A bomb disposal robot's hull needs a front wall, 40 a year, that stands on the aluminium floor between two aluminium side plates 246 mm apart, carries an 8 mm wide lid gasket 115 mm above the floor, and leaves a chain passage 58 wide and 74 high open beside each side plate, into a closed case of 3 mm aluminium sheet that joins the wall's front. Measured from the centreline and the floor's top face, a lamp unit on its front is held by two M4 screws at ±23 mm and 43 mm up, driven from inside, and sends two 2.5 mm leads back between them; its foam gasket lies on the wall round leads and screws. A battery 108 mm high starts 8.5 mm behind the wall's front face, so the leads must climb over it, and water outside may stand 45 mm above the floor.

The joints to floor, side plates and chain cases must be watertight, so the wall is welded in, and 5052 sheet welds well. The two chain passages leave a T: a stem 130 mm wide under a 246 mm head. I choose 8 mm plate because its top edge then carries the whole gasket without a flange.

That leaves 0.5 mm to the battery, so nothing may stand proud of the inner face. The M4 heads sink into counterbores 4.5 deep, with 3.5 mm left under them. The leads enter by a 9 mm hole and rise in a milled groove 14 wide and 5 deep, which leaves 3 mm of wall. The hole's lower edge is 38.5 mm above the floor, 6.5 mm under the highest water, and the screws' holes reach below it too, so the lamp unit's gasket must seal all three. The groove ends 4 mm above the battery, where the leads turn inward, and 3 mm below the top edge, so the gasket's seat stays whole.

The outline is laser-cut, and groove and counterbores are milled before welding.

CAD program (CadQuery, mm):

```python
"""Front wall. x counts from the centreline, y from the ground, with the floor's top at y = 55, and z from the front face inward."""

import cadquery as cq

CLEAR = {2: 2.4, 3: 3.4, 4: 4.5, 5: 5.5, 6: 6.6}
COUNTERBORE = {3: 6.5, 4: 8, 5: 10, 6: 11}
HULL_HALF = 131
HULL_BOTTOM = 50
CASE_TOP = 132
HULL_TOP = 170
CASE_Y = 62
PLATE_T = 8
SKIN_T = 3
FLOOR_T = 5
INSIDE = HULL_HALF - PLATE_T
FLOOR_Z = HULL_BOTTOM + FLOOR_T
NOSE_Z = 98
NOSE_SCREWS = 46


def bulkhead(top):
    """Between the side plates, with a way for the chains at each side."""
    half = [(CASE_Y + SKIN_T, FLOOR_Z), (CASE_Y + SKIN_T, CASE_TOP - SKIN_T), (INSIDE, CASE_TOP - SKIN_T), (INSIDE, top)]
    return cq.Workplane("XY").polyline(half + [(-x, y) for x, y in half[::-1]]).close()


# cable way ahead of the battery
way_bottom, way_top = NOSE_Z - 7, HULL_TOP - 3
cable_way = cq.Sketch().rect(14, way_top - way_bottom).vertices().fillet(4.5)

result = (
    bulkhead(HULL_TOP)
    .extrude(PLATE_T)
    .faces(">Z")
    .workplane(origin=(0, NOSE_Z, PLATE_T))
    .pushPoints([(-NOSE_SCREWS / 2, 0), (NOSE_SCREWS / 2, 0)])
    .cboreHole(CLEAR[4], COUNTERBORE[4], 4.5)
    .faces(">Z")
    .workplane(origin=(0, (way_bottom + way_top) / 2, PLATE_T))
    .placeSketch(cable_way)
    .cutBlind(-5)
    .faces(">Z")
    .workplane(origin=(0, NOSE_Z, PLATE_T))
    .hole(9)
)
```
